The rear cover of a lobby robot needs a firm hold near its emergency stop. Design the piece that joins it to the two masts.

Take the line through two 5 mm dowels as datum. They stand 200 apart and 3 proud of the masts' rear faces; an M6 screw sits 17 above each. The cover's inside is flat here and leans 11° forward at the top. At 40 above the dowels it lies 105 aft of the masts. Measured 24 down its slope from there, four M4 screws come through from outside, at 25 and 62 either side of the middle: two for the cover, two for its hatch. Nobody can reach behind them.

Someone may push the cover forward with 75 N. Cables rise along the masts' inner sides, and cooling air past the piece. 200 a year, dry indoor air.

A bent sheet does this in one piece: a flange down the masts, a level shelf, and a tab that leans 11° with the cover. It is DC01, 1.9 mm, laser cut, bent twice and zinc plated. The forward push runs parallel to the shelf but 24 below it, so it bends the sheet: 75 N x 24 mm is 1800 N mm, or 33 N/mm² in the 92 mm of width that the three holes leave. DC01 yields at 140 or more, and the tab gives some 0.3 mm.

The flange is 50 deep. One dowel hole is round, 5.1 mm, and the other a slot 2 mm longer, so the dowels set the height without fighting over their spacing. The M6 holes are 6.6 mm.

As nobody can reach behind the tab, it has four 5.4 mm holes for clinch nuts. The shelf is 236 wide at the masts and narrows to 156 at the tab, enough for the outer nuts. Three 48 mm holes let air through. The cables pass ahead of the flange, clear of the holes' cut edges.

CAD program (CadQuery, mm):

```python
"""Upper shelf.

Its origin is on the shelf's top, midway between the masts and level with their rear faces, 40 above the dowels; y runs aft and z up.
BACK, the cover's outer face, and MAST_Y are places in the whole robot. The cover has a like row of screws lower down, for another shelf.
"""

import math
import cadquery as cq

SHEET = 1.9
WALL = 4  # formed ABS shells
CLEAR = {3: 3.4, 4: 4.5, 5: 5.5, 6: 6.6, 8: 9}  # clearance holes for screws
CLINCH_D = 5.4
BACK_LEAN = math.radians(11)
BACK = cq.Plane((0, 184, 680), (-1, 0, 0), (0, math.cos(BACK_LEAN), math.sin(BACK_LEAN)))
TAB_V, TAB_W, TAB_DROP = 240, 156, 24  # screw rows, and the shelves' tabs behind them
SHELL_SCREW_U, HATCH_SCREW_U = 25, 62
SHELL_SCREWS, HATCH_SCREWS = ([(s * u, t * TAB_V) for t in (-1, 1) for s in (-1, 1)] for u in (SHELL_SCREW_U, HATCH_SCREW_U))
MAST = 30
MAST_X = 100
MAST_Y = 10
DOWEL_SLIP = 5.1
SHELF_W, SHELF_FLANGE, SHELF_HOLE, SHELF_DOWEL = 236, 50, 23, 40


def shelf_corner(row):
    """Where a shelf bends down into its tab, behind the lower (-1) or upper (1) row of screws."""
    return BACK.toWorldCoords((0, row * TAB_V + TAB_DROP, -WALL))


def shelf_place(row):
    return cq.Vector(0, MAST_Y + MAST / 2, shelf_corner(row).z)


row = 1
windows = cq.Workplane("XY").pushPoints([(-62, 48), (0, 48), (62, 48)]).circle(48 / 2).extrude(-SHEET)

depth = shelf_corner(row).y - MAST_Y - MAST / 2
sin, cos = math.sin(BACK_LEAN), math.cos(BACK_LEAN)
tab = TAB_DROP + 12
half = [(SHELF_W / 2, -1), (SHELF_W / 2, depth - 50), (TAB_W / 2, depth - 10), (TAB_W / 2, depth + 20)]
section = [
    (depth + tab * sin, -tab * cos),
    (depth, 0),
    (0, 0),
    (0, -SHELF_FLANGE),
    (SHEET, -SHELF_FLANGE),
    (SHEET, -SHEET),
    (depth - SHEET * cos / (1 + sin), -SHEET),
    (depth + tab * sin - SHEET * cos, -tab * cos - SHEET * sin),
]

# bent sheet, with inside radii of its thickness
sheet = cq.Workplane("YZ").polyline(section).close().extrude(SHELF_W / 2, both=True)
sheet = sheet.edges("|X").filter(lambda e: abs(e.Center().z + SHEET) < 0.01).fillet(SHEET)
sheet = sheet.edges("|X").filter(lambda e: abs(e.Center().z) < 0.01).fillet(2 * SHEET)

outline = (
    cq.Workplane("XY")
    .polyline(half + [(-x, y) for x, y in reversed(half)])
    .close()
    .extrude(50, both=True)
)
sheet = sheet.intersect(outline).cut(windows)

mast_screws = (
    cq.Workplane("XZ")
    .pushPoints([(-MAST_X, -SHELF_HOLE), (MAST_X, -SHELF_HOLE)])
    .circle(CLEAR[6] / 2)
    .extrude(-2 * SHEET)
)
dowel_hole = cq.Workplane("XZ").center(MAST_X, -SHELF_DOWEL).circle(DOWEL_SLIP / 2).extrude(-2 * SHEET)
dowel_slot = cq.Workplane("XZ").center(-MAST_X, -SHELF_DOWEL).slot2D(DOWEL_SLIP + 2, DOWEL_SLIP).extrude(-2 * SHEET)
sheet = sheet.cut(mast_screws).cut(dowel_hole).cut(dowel_slot)

tab_screws = (
    cq.Workplane(cq.Plane(BACK.origin - shelf_place(row), BACK.xDir, BACK.zDir))
    .workplane(offset=-WALL)
    .pushPoints([(u, v) for u, v in SHELL_SCREWS + HATCH_SCREWS if v * row > 0])
    .circle(CLINCH_D / 2)
    .extrude(-2 * SHEET)
)

result = sheet.cut(tab_screws)
```
